This is the lower shell of a survey drone's pod, 100 a year. Positions are x from the centre plane, y aft from the nose and z up from the ground, in mm. It meets the upper shell at z 132, where the half width is 10 at y 2, 84 at y 180, 93 at y 340 to 420 and 66 at y 700. A plywood floor rests in it with its underside at z 96, half width 68 from y 190 to 520. Through the bottom pass a skid mount of 40 x 44 at y 330.5, a camera's view of 68 diameter at y 461 and a controller frame of 44 x 66 at y 548, whose lips rest at z 74. The battery's front end is at y 98. Ahead of it an airspeed sensor stands at y 72 with its underside at z 118, and the pitot tube's bush, 17 wide and 9 high, lies in the nose at z 127.5 and ends at y 15. A telemetry antenna of 5 diameter passes through the bottom at x 45 to port, y 600. The floor's frame carries battery, payload and landing; the shell bears its own weight and about 180 Pa of air pressure. Cooling air must enter near the nose and leave at the sides and through an arch in the upper shell's rear wall.

The shell has a double-curved outside and many seats inside but little load, so it is moulded in light bead foam with a 5 mm wall. The mould parts at z 132, the widest line, so the shell draws straight out.

The core forms the seats in the same shot: ledges at z 96 for the floor, a stop ahead of the battery and a land at z 74 for the controller frame. The ledges are interrupted at the skid mount and beside the camera.

The skid mount's opening is 0.3 larger than the mount, so a landing does not press on foam. A 26 x 26 inlet in the chin takes in cooling air, and a 3 mm slit in each side, running 16 down from the joint, lets some of it out: the two slits have about 94 mm² against the inlet's 662, and the rest leaves through the upper shell's rear wall. Four tapered lugs, 6 high, stand on the joint and locate the upper shell while the glue sets.

CAD program (build123d, mm):

```python
"""Belly."""

import math
from bisect import bisect
from functools import cache
from itertools import accumulate
from build123d import *

SIDES = (1, -1)  # port, starboard
FIT = 0.1
PLAY = 0.3
PLY = 3
POD = [  # y, half width, bottom, top
    (2, 10, 119, 139), (10, 21, 111, 147), (30, 39, 100, 163), (60, 55, 88, 180), (110, 71, 77, 197), (180, 84, 68, 211), (260, 91, 64, 220),
    (340, 93, 63, 226), (420, 93, 63, 229), (500, 90, 64, 230), (580, 84, 68, 228), (660, 73, 78, 224), (700, 66, 86, 222)]
PARTING_Z, FULLNESS, POD_WALL = 132, 2.4, 5
TAIL_Y = POD[-1][0]
PANEL_LINES, PANEL_LINE_W, SIDE_VENT = (115, 303), 1.2, (3, 16)
CHIN_INLET, CHIN_Y = (26, 26), 41
GUIDE = (6.5, 24)
GUIDE_H = 6
GUIDE_TAPER = 8
BELLY_GUIDES = (110, 660)
WHIP_AT, WHIP_D = (45, 600), 5
PITOT_Z = 127.5
BUSH_W = 17
BUSH_H = 9
SENSOR_Y, SENSOR_Z = 72, 118
FLOOR_Z = 96
WELL = [(24, 92), (41, 135), (41, 200), (54, 300), (54, 520), (48, 566)]
FORMER_Y = 329
BATTERY = (72, 190, 61)
BATTERY_Y = 193
CAMERA_Y = 461
WINDOW_D = 68
CRUISE_ESC_Y = 548
CRUISE_BAY = (44, 66)
CRUISE_BAR = (40, 3.2)
CRUISE_LIP = 2.5
CRUISE_LAND_Z = 74
SKID_Y = FORMER_Y + PLY / 2
TOWER = (40, 44)
TOWER_POST = 7
TOWER_R = 3.5
MOUNT_BOSS = (9, 7)
MOUNT_POSTS = [(s * (TOWER[0] - TOWER_POST) / 2, t * (TOWER[1] - TOWER_POST) / 2) for t in (-1, 1) for s in SIDES]  # x and y of the skid mount's corner posts, from its middle
LEDGE_GAPS = [*((SKID_Y + y - MOUNT_BOSS[0] / 2 - 2, SKID_Y + y + MOUNT_BOSS[0] / 2 + 2) for _, y in MOUNT_POSTS[::2]), (CAMERA_Y - 40, CAMERA_Y + 40)]  # y from and to: the ledges stop where the skid mount's struts reach out under the floor, and beside the camera
LOW = (Align.CENTER, Align.CENTER, Align.MIN)
CUT = Mode.SUBTRACT


def block(x, y, z):
    """A box between two x, two y and two z."""
    (x0, x1), (y0, y1), (z0, z1) = map(sorted, (x, y, z))
    return Solid.make_box(x1 - x0, y1 - y0, z1 - z0, Plane((x0, y0, z0)))


def both_sides(half):
    """A plan outline from its port half."""
    return [*half, *((-x, y) for x, y in reversed(half))]


def eased(rows, count):
    """Rows at even steps, on curves that pass through the given ones and never overshoot them."""
    steps = [math.hypot(b[0] - a[0], max(abs(v - u) for u, v in zip(a[1:], b[1:]))) for a, b in zip(rows, rows[1:])]
    rates = [[(v - u) / h for u, v in zip(a, b)] for a, b, h in zip(rows, rows[1:], steps)]
    slopes = [rates[0], *([2 * p * q / (p + q) if p * q > 0 else 0 for p, q in zip(a, b)] for a, b in zip(rates, rates[1:])), rates[-1]]
    out = []
    for i in range(count):
        s, k = i * sum(steps) / (count - 1), 0
        while k < len(steps) - 1 and s > steps[k]:
            s, k = s - steps[k], k + 1
        t, h = s / steps[k], steps[k]
        out.append([(1 + 2 * t) * (1 - t) ** 2 * a + t * (1 - t) ** 2 * h * p + t * t * (3 - 2 * t) * b + t * t * (t - 1) * h * q for a, b, p, q in zip(rows[k], rows[k + 1], slopes[k], slopes[k + 1])])
    return out


def arch(y, half, mid, crown, fullness):
    """Half a superellipse across y, from side to side at height mid."""
    turns = [k * math.pi / 400 for k in range(401)]
    fine = [Vector(half * math.copysign(abs(math.cos(t)) ** (2 / fullness), math.cos(t)), y, mid + (crown - mid) * (math.sin(t) ** (2 / fullness) if 0 < k < 400 else 0)) for k, t in enumerate(turns)]
    run = [0, *accumulate((b - a).length for a, b in zip(fine, fine[1:]))]
    spots = [(bisect(run, s := run[-1] * k / 12) - 1, s) for k in range(1, 12)]
    points = [fine[0], *(fine[i] + (fine[i + 1] - fine[i]) * ((s - run[i]) / (run[i + 1] - run[i])) for i, s in spots), fine[-1]]
    ways = [Vector(0, 0, math.copysign(run[-1] / 12, way * (crown - mid))) for way in (1, -1)]
    return Edge.make_spline(points, ways, parameters=list(range(13)), scale=False)


def half_body(rows, mid, fullness, count):
    """A smooth solid along y through rows (y, half width, crown), flat at height mid."""
    return Solid.make_loft([Wire([arch(y, w, mid, z, fullness), Edge.make_line((-w, y, mid), (w, y, mid))]) for y, w, z in eased(rows, count)])


def inset(rows, wall, ways):
    """The rows of the room inside a wall; ways says which way each column moves."""
    near = [(rows[max(k - 1, 0)], rows[min(k + 1, len(rows) - 1)]) for k in range(len(rows))]
    return [(r[0], *(r[i] + way * wall * math.hypot(1, (b[i] - a[i]) / (b[0] - a[0])) for i, way in enumerate(ways, 1))) for r, (a, b) in zip(rows, near)]


@cache
def pod_skin(side):
    """The pod's outer body above (1) or below (-1) its parting."""
    return half_body([(y, w, top if side > 0 else bottom) for y, w, bottom, top in POD], PARTING_Z, FULLNESS, 40)


@cache
def pod_room(side, wall=POD_WALL):
    rows = inset(POD, wall, (-1, 1, -1))[1:]
    rows[-1] = (TAIL_Y - wall, *rows[-1][1:])
    return half_body([(y, w, top if side > 0 else bottom) for y, w, bottom, top in rows], PARTING_Z - side, FULLNESS, 36)


def guide_places(rows, stations):
    """Where guide lugs stand, just inside a wall whose plan is given as rows (half width, y)."""
    places = []
    for y in stations:
        (x0, y0), (x1, y1) = [row for row in rows if row[1] < y][-1], next(row for row in rows if row[1] > y)
        x = next((w for w, at in rows if at == y), x0 + (x1 - x0) * (y - y0) / (y1 - y0))
        lean = math.atan2(x1 - x0, y1 - y0)
        places += [Location((s * (x - (GUIDE[0] / 2 + PLAY) / math.cos(lean)), y), -s * math.degrees(lean)) for s in SIDES]
    return places


def guides(places, plane, way):
    """Tapered lugs that stand on a plane, up (1) or down (-1)."""
    with BuildPart() as lugs:
        with BuildSketch(plane):
            with Locations(*places):
                Rectangle(*GUIDE)
        extrude(amount=way * GUIDE_H, taper=GUIDE_TAPER)
    return lugs.part


def guide_pads(places):
    """The columns of foam that carry the guide lugs."""
    with BuildPart() as pads:
        with BuildSketch():
            with Locations(*places):
                Rectangle(GUIDE[0] + 4, GUIDE[1] + 4)
        extrude(amount=300)
    return pads.part


def belly_guide_places():
    return guide_places([(w, y) for y, w, *_ in inset(POD, POD_WALL, (-1, 1, -1))], BELLY_GUIDES)


def belly_guides():
    return guides(belly_guide_places(), Plane.XY.offset(PARTING_Z), 1)


@cache
def belly_room():
    """What the core forms in the belly: ledges for the floor, a pad for the airspeed sensor, a stop for the battery, a land for the controller frame, a seat for the nose bush, and a vent in each side."""
    with BuildPart() as ledges:
        add(block((-100, 100), (WELL[0][1] + 1, WELL[-1][1] - 1), (0, FLOOR_Z)))
        with BuildSketch():
            Polygon(*both_sides(WELL), align=None)
        extrude(amount=FLOOR_Z, mode=CUT)
        add([block((-100, 100), gap, (0, FLOOR_Z)) for gap in LEDGE_GAPS], mode=CUT)
    with BuildPart() as room:
        add(pod_room(-1))
        add(ledges.part, mode=CUT)
        add(guide_pads(belly_guide_places()), mode=CUT)
        add(block((-14, 14), (SENSOR_Y - 14, SENSOR_Y + 14), (0, SENSOR_Z)), mode=CUT)
        add(block((-28, 28), (SENSOR_Y + 12, BATTERY_Y - BATTERY[1] / 2), (0, SENSOR_Z)), mode=CUT)
        with Locations((0, CRUISE_ESC_Y, 0)):
            Box(CRUISE_BAY[0] + 2 * CRUISE_LIP + 2, CRUISE_BAR[0] + 2, CRUISE_LAND_Z, align=LOW, mode=CUT)
        with BuildSketch(Plane.YZ):
            with Locations((PANEL_LINES[1] + PANEL_LINE_W / 2, PARTING_Z)):
                SlotOverall(2 * SIDE_VENT[1], SIDE_VENT[0], rotation=90)
        extrude(amount=100, both=True)
        with BuildSketch(Plane.XZ.offset(4)):
            with Locations((0, PITOT_Z - BUSH_H / 2 + 10)):
                RectangleRounded(BUSH_W + FIT, 20, BUSH_H / 2)
        extrude(amount=-22)
    return room.part


@cache
def belly_outside():
    with BuildPart() as body:
        add(pod_skin(-1))
        for y in PANEL_LINES:
            add(block((-110, 110), (y, y + PANEL_LINE_W), (0, PARTING_Z + 0.5)) - pod_room(-1, 1), mode=CUT)
        with BuildSketch():
            with Locations((0, CAMERA_Y)):
                Circle(WINDOW_D / 2)
            with Locations((0, SKID_Y)):
                RectangleRounded(TOWER[0] + PLAY, TOWER[1] + PLAY, TOWER_R + PLAY / 2)
            with Locations((0, CRUISE_ESC_Y)):
                Rectangle(CRUISE_BAY[0] + PLAY, CRUISE_BAY[1] + PLAY)
            with Locations(WHIP_AT):
                Circle((WHIP_D + FIT) / 2)
        extrude(amount=FLOOR_Z - 1, mode=CUT)
        with BuildSketch():  # the cooling inlet in the chin
            with Locations((0, CHIN_Y)):
                RectangleRounded(*CHIN_INLET, 4)
        extrude(amount=SENSOR_Z, mode=CUT)
    return body.part


with BuildPart() as belly:
    add(belly_outside())
    add(belly_room(), mode=CUT)
    add(belly_guides())

result = belly.part
```
